Each thruster of an underwater vehicle has a dry electric motor, and this housing joins its two end caps. From the nose cap's seat, the motor's stator, 34 mm across, must lie between 14 and 40 mm, and the tail cap seats at 68 mm. The caps' spigots are 32 mm at the nose and 34 mm at the tail, 8 mm long, each with a 2 mm O-ring 4.5 mm inside the joint. Three M2.5 screws on a 40 mm circle hold each cap and reach up to 7 mm in. A clamp, bored to suit, grips the outside between 20 and 49 mm; there is room for 50 mm across. The stator reacts with 0.35 N m, 0.9 at peak, and its heat must reach the water. Sea pressure is 1 MPa. Build 240 a year.

Threads set the wall here, not pressure. An M2.5 thread on the 40 mm circle, with 1.25 mm outside it and 1.75 mm inside (1.05 mm at the widened mouth), makes 5.5 mm and an outside of 45 mm. At 1 MPa the hoop stress is then only 22.5 / 5.5 = 4 MPa.

The bore is 34 mm from the tail and steps to 32 mm, 14 mm short of the nose. The stator slides in from the tail and is bonded against that step, which fixes its place without measuring. Over its 26 mm length, the 0.9 N m peak shears the bond with about 0.02 MPa.

Both mouths widen by 0.7 mm a side over 2 mm, so that the O-rings enter unharmed. 6061-T6 conducts the motor's heat to the sea and is anodised. The can is turned and bored from tube, and its threads are cut 8 mm deep in a jig.

The model, in build123d:

```python
"""Motor can. The nose cap seats at z = -8, and the tail cap 68 mm below it, at z = -76."""

import math
from build123d import *

UP = (0, 0, 1)
DOWN = (0, 0, -1)
PITCH = {2: 0.4, 2.5: 0.45, 3: 0.5, 4: 0.7, 5: 0.8, 6: 1, 8: 1, 10: 1}
CAN_R, CAN_Z, CAN_PCD, CAN_SCREWS = 22.5, (-76, -8), 40, (30, 150, 270)
NOSE_BORE_R = 16
TAIL_BORE_R = 17
CAN_LEAD_IN = (0.7, 2)
STACK_Z = (-48, -22)
HANGING = (Align.CENTER, Align.CENTER, Align.MAX)


def outline(corners, plane=Plane.XY):
    """A closed sketch through corners (u, v) or (u, v, r)."""
    points, radii = [], []
    for before, corner, after in zip(corners[-1:] + corners[:-1], corners, corners[1:] + corners[:1]):
        here, r = Vector(corner[:2]), corner[2] if len(corner) > 2 else 0
        ends = [here + (Vector(p[:2]) - here).normalized() * -r for p in (before, after)] if r < 0 else [here]
        points += ends
        radii += [max(r, 0)] * len(ends)
    with BuildSketch(plane, mode=Mode.PRIVATE) as sketch:
        with BuildLine():
            FilletPolyline(points, radius=radii, close=True) if any(radii) else Polyline(points, close=True)
        make_face()
    return sketch.sketch


def turned(profile, mode=Mode.ADD):
    """Revolves corners (r, z) about z."""
    revolve(outline(profile, Plane.XZ), Axis.Z, mode=mode)


def polar(r, angle):
    return r * math.cos(math.radians(angle)), r * math.sin(math.radians(angle))


def ring(pcd, angles, z=0):
    return [(*polar(pcd / 2, a), z) for a in angles]


def seat(at, way=UP, x_dir=None):
    """The place at a point, with z along way."""
    return Plane(at, x_dir=x_dir, z_dir=way).location


def bore(d, depth):
    Cylinder(d / 2, depth, align=HANGING, mode=Mode.SUBTRACT)


def drilled(d, depth):
    bore(d, depth)
    with Locations((0, 0, -depth)):
        Cone(0, d / 2, 0.3 * d, align=HANGING, mode=Mode.SUBTRACT)


def tapped(d, depth, run_out=3):
    """A blind thread, drilled so many pitches deeper."""
    bore(d, depth)
    drilled(d - PITCH[d], depth + run_out * PITCH[d])


CAN_PROFILE = [(TAIL_BORE_R, CAN_Z[0] + CAN_LEAD_IN[1]), (TAIL_BORE_R + CAN_LEAD_IN[0], CAN_Z[0]), (CAN_R, CAN_Z[0], -0.3), (CAN_R, CAN_Z[1], -0.3),
               (NOSE_BORE_R + CAN_LEAD_IN[0], CAN_Z[1]), (NOSE_BORE_R, CAN_Z[1] - CAN_LEAD_IN[1]), (NOSE_BORE_R, STACK_Z[1]), (TAIL_BORE_R, STACK_Z[1])]
CAN_THREAD = 8

with BuildPart() as can:
    turned(CAN_PROFILE)
    with Locations(ring(CAN_PCD, CAN_SCREWS, CAN_Z[1]) + [seat(p, DOWN) for p in ring(CAN_PCD, CAN_SCREWS, CAN_Z[0])]):
        tapped(2.5, CAN_THREAD)

result = can.part
```
